Design the right-hand corner of a pallet shuttle's end face; 300 are needed each year. It takes knocks from pallets and must let a radio through. Coordinates are x from the vehicle's centre line and z from its base line.

The space runs from the end panel's edge at x 297 to x 488, and from z 74 to 210. It is 20 mm deep, in front of a steel frame. The side cover behind follows a 45 mm corner radius. The frame has 6.6 mm holes, reached from behind, at (312, 92), (312, 152) and (420, 118).

Standing on the frame are two photoelectric sensors, 34 x 13 x 17 deep, at (464.5, 148) and (453, 89.5), and a radio 64 x 26 x 13 at (379, 162). A plastic cover, 103.4 x 53.4 x 2 with round ends, goes over the radio at (379, 168), with M2.5 screws 90 apart. A bumper rail needs M3 threads at x 330 and 460, z 118.

The sensors take up 17 of the 20 mm, and threads are needed from both sides, so I mill the cap from solid 6061 bar. At 300 a year a die would not pay.

The outline leaves 0.3 mm to the panel, and its outer top corner has the 45 mm radius. The exposed top and side edges are rounded to 4. Three M6 threads, 12 deep from the back, keep fixing screws off the face.

The sensors look through windows of 37 x 15 and 46 x 18. A blind slit, 37 x 3, lies over the upper one.

Metal would screen the radio, so a 76 x 34 window goes right through around it. The plastic cover sits in a 104 x 54 recess, 3.5 deep, with a 1.5 bevel round its rim. That puts the cover below the face, where a pallet can't catch it. Its M2.5 threads are in the lands beside the window.

The part in FreeCAD (millimetres):

```python
"""Radio cap."""

import FreeCAD as App
import Part
from FreeCAD import Vector

WIDTH = 976
PANEL_W = 594
BAND = 74
TOP = 210
FACE_T = 20
CORNER_R = 45
EDGE_R = 4
SEAM = 0.3
OVAL_AT = (379, 168)
OVAL_L = 104
OVAL_H = 54
OVAL_DEEP = 3.5
OVAL_BEVEL = 1.5
OVAL_SCREWS = [(-45, 0), (45, 0)]
RADIO_AT = (379, 162)
RADIO_WINDOW = (76, 34)
RADIO_WINDOW_R = 8
UPPER_EYE, UPPER_WINDOW = (464.5, 148), (37, 15)
SLIT_Z, SLIT, SLIT_DEEP = 160, (UPPER_WINDOW[0], 3), 5  # over each upper window; it ends blind
LOWER_EYE, LOWER_WINDOW = (453, 89.5), (46, 18)
WINDOW_R = 3.5
BUMPER_Z = 118
BUMPER_CAP_XS = (330, 460)
CAP_SCREWS = [(312, 92), (312, 152), (420, 118)]
PITCH = {2.5: 0.45, 3: 0.5, 4: 0.7, 5: 0.8, 6: 1, 8: 1.25, 10: 1.5, 12: 1.75, 14: 2, 16: 1.5, 22: 1}
CORE = {2.5: 2.05, 3: 2.5, 4: 3.3, 5: 4.2, 6: 5, 8: 6.8, 10: 8.5, 12: 10.2, 16: 14.5, 22: 21}
THREAD_DEPTH = {2.5: 6, 3: 8, 4: 9, 5: 11, 6: 12}  # blind, in aluminium


def about(centre, points):
    return [(centre[0] + x, centre[1] + y) for x, y in points]


def blind_thread(d, depth, at, direction):
    """A tapped hole, drilled two pitches deeper."""
    thread = Part.makeCylinder(d / 2, depth, at, direction)
    core = Part.makeCylinder(CORE[d] / 2, depth + 2 * PITCH[d], at, direction)
    return thread.fuse(core)


def window(centre, size, radius):
    """A rounded opening through the whole thickness."""
    corner = Vector(centre[0] - size[0] / 2, centre[1] - size[1] / 2, 0)
    box = Part.makeBox(size[0], size[1], FACE_T, corner)
    upright = [e for e in box.Edges if abs(e.CenterOfMass.z - FACE_T / 2) < 0.01]
    return box.makeFillet(radius, upright)


def slot(centre, length, height, depth):
    """A round-ended pocket, sunk from the front."""
    x, y = centre
    z = FACE_T - depth
    r = height / 2
    half = length / 2 - r
    a = Vector(x - half, y - r, z)
    b = Vector(x + half, y - r, z)
    c = Vector(x + half, y + r, z)
    d = Vector(x - half, y + r, z)
    wire = Part.Wire([
        Part.LineSegment(a, b).toShape(),
        Part.Arc(b, Vector(x + half + r, y, z), c).toShape(),
        Part.LineSegment(c, d).toShape(),
        Part.Arc(d, Vector(x - half - r, y, z), a).toShape(),
    ])
    return Part.Face(wire).extrude(Vector(0, 0, depth))


def cap_blank(side):
    inner, outer = side * (PANEL_W / 2 + SEAM), side * WIDTH / 2
    blank = Part.makeBox(abs(outer - inner), TOP - BAND - SEAM, FACE_T,
                         Vector(min(inner, outer), BAND + SEAM, 0))
    corner = Vector(outer, TOP, FACE_T / 2)
    return blank.makeFillet(CORNER_R, [e for e in blank.Edges if e.CenterOfMass.distanceToPoint(corner) < 0.01])


def cap(side):
    """A corner cap, drawn with the brief's z along y and its back on z = 0; side is 1 on the right and -1 on the left."""
    body = cap_blank(side)
    face_edges = [e for e in body.Edges if abs(e.CenterOfMass.z - FACE_T) < 0.01]
    body = body.makeFillet(EDGE_R, [e for e in face_edges
                                    if e.CenterOfMass.y > BAND + 1 and abs(e.CenterOfMass.x) > PANEL_W / 2 + 1])
    for (x, z), size in ((UPPER_EYE, UPPER_WINDOW), (LOWER_EYE, LOWER_WINDOW)):
        body = body.cut(window((side * x, z), size, WINDOW_R))
    body = body.cut(slot((side * UPPER_EYE[0], SLIT_Z), SLIT[0], SLIT[1], SLIT_DEEP))
    for x in BUMPER_CAP_XS:
        body = body.cut(blind_thread(3, THREAD_DEPTH[3], Vector(side * x, BUMPER_Z, FACE_T), Vector(0, 0, -1)))
    for x, z in CAP_SCREWS:
        body = body.cut(blind_thread(6, THREAD_DEPTH[6], Vector(side * x, z, 0), Vector(0, 0, 1)))
    return body


body = cap(1)
body = body.cut(slot(OVAL_AT, OVAL_L, OVAL_H, OVAL_DEEP))
oval_rim = [e for e in body.Edges
            if abs(e.CenterOfMass.z - FACE_T) < 0.01
            and abs(e.CenterOfMass.x - OVAL_AT[0]) < OVAL_L / 2 + 1
            and abs(e.CenterOfMass.y - OVAL_AT[1]) < OVAL_H / 2 + 1]
body = body.makeChamfer(OVAL_BEVEL, oval_rim)
body = body.cut(window(RADIO_AT, RADIO_WINDOW, RADIO_WINDOW_R))
for x, z in about(OVAL_AT, OVAL_SCREWS):
    body = body.cut(blind_thread(2.5, THREAD_DEPTH[2.5], Vector(x, z, FACE_T - OVAL_DEEP), Vector(0, 0, -1)))

result = body
Part.show(result)
```
